- A rain cover for the cooling-air holes in the side of a small aircraft's fuselage; one on each side, 240 a year.
- Datum: the fuselage's axis, with z up and x along it from the middle of the row of holes.
- The holes: five of 9 mm diameter, at x −28, −14, 0, 14 and 28, z −2.
- The wall: flat from z −12, where it is 55.5 out, to z 18, where it is 57 out; above that it curves inward. From z 22 up it is the roof, a separate shell that is screwed on and must still lift off, so the cover ends there. A longeron's round bead, 2.6 in diameter, runs along the edge at z 18 and stands 0.8 proud.
- It is bonded to the painted wall and sees rain, sun and an air stream of about 25 m/s.
- The same piece must fit left and right.

Air has to pass while rain runs off, on a wall where every millimetre outward costs drag. I use five slats in a height of 34 mm, between two 2 mm end plates. The whole stands about 4 mm proud.

Each slat's upper and lower faces fall outward, so water drips off the edge instead of running in. The gaps are about 2 mm high, and two of them cross the air holes. The slats' backs shut the rest: of each hole's 64 mm² about 23 stay open, so the cooling has to be reckoned with 1.2 cm² a side, not 3.2. The back follows the wall with 0.18 mm for glue, and a groove of 2.8 mm clears the longeron's bead.

The piece is 78 mm long and the same from both ends, so turning it end for end fits it to the opposite side. Its fine gaps and small number suit resin printing, which needs no tool. It is printed standing on an end plate, so no supports mark the slats, and then painted.

The model, in CadQuery:

```python
"""Louvre. Five slats that shed rain, drawn in place on the left side.

y (toward the left) and z count from the fuselage's axis; the middle of the row of holes is at x = -276.
"""

import cadquery as cq

BOND, FILLER = 0.1, 0.18  # glue line, and that on the free side of a formed shell
NOSE_X = -165
JOINT_X = -850
RADIUS = 59
RIDGE_Y, RIDGE_Z = 57, 18
CHINE_Y, CHINE_Z = 55.5, -12
BEAD = 1.3
LOUVRE_X, LOUVRE_Z, SLATS = (-315, -237), (-12, 22), 5


def section(x, inset=0.0):
    """The fuselage's section: arched roof, two flat sides with 3 degrees of draft, round belly."""
    ridge = (RIDGE_Y - 1.02 * inset, RIDGE_Z - 0.2 * inset)
    chine = (CHINE_Y - inset, CHINE_Z + 0.1 * inset)
    top = RADIUS - inset
    return (
        cq.Workplane("YZ", origin=(x, 0, 0))
        .moveTo(*chine)
        .lineTo(*ridge)
        .threePointArc((0, top), (-ridge[0], ridge[1]))
        .lineTo(-chine[0], chine[1])
        .threePointArc((0, -top), chine)
        .close()
    )


def tube(inset=0.0, aft=JOINT_X, fore=NOSE_X):
    """The parallel part of the fuselage, solid."""
    return section(aft, inset).extrude(fore - aft)


(aft, fore), (low, high) = LOUVRE_X, LOUVRE_Z
pitch = (high - low) / SLATS
lean = (RIDGE_Y - CHINE_Y) / (RIDGE_Z - CHINE_Z)

louvre = cq.Workplane("YZ", origin=(aft, 0, 0))
for k in range(SLATS):
    z = low + k * pitch
    y = CHINE_Y + lean * (z - CHINE_Z)
    louvre = louvre.polyline(
        [(y - 4, z + 2), (y + 3.6, z + 0.6), (y + 3.6, z + 2), (y + 2.4, z + pitch - 1.2), (y - 4, z + pitch - 0.4)]
    ).close()
louvre = louvre.extrude(fore - aft)

for x in (aft, fore - 2):
    cheek = (
        cq.Workplane("YZ", origin=(x, 0, 0))
        .polyline([(50, low), (CHINE_Y + 3.8, low), (RIDGE_Y + 3.8, high - 3), (RIDGE_Y + 1, high), (50, high)])
        .close()
        .extrude(2)
    )
    louvre = louvre.union(cheek)

bead = (
    cq.Workplane("YZ", origin=(aft - 1, RIDGE_Y - 0.5, RIDGE_Z))
    .circle(BEAD + BOND)
    .extrude(fore - aft + 2)
)

result = louvre.cut(tube(-FILLER)).cut(bead)
```
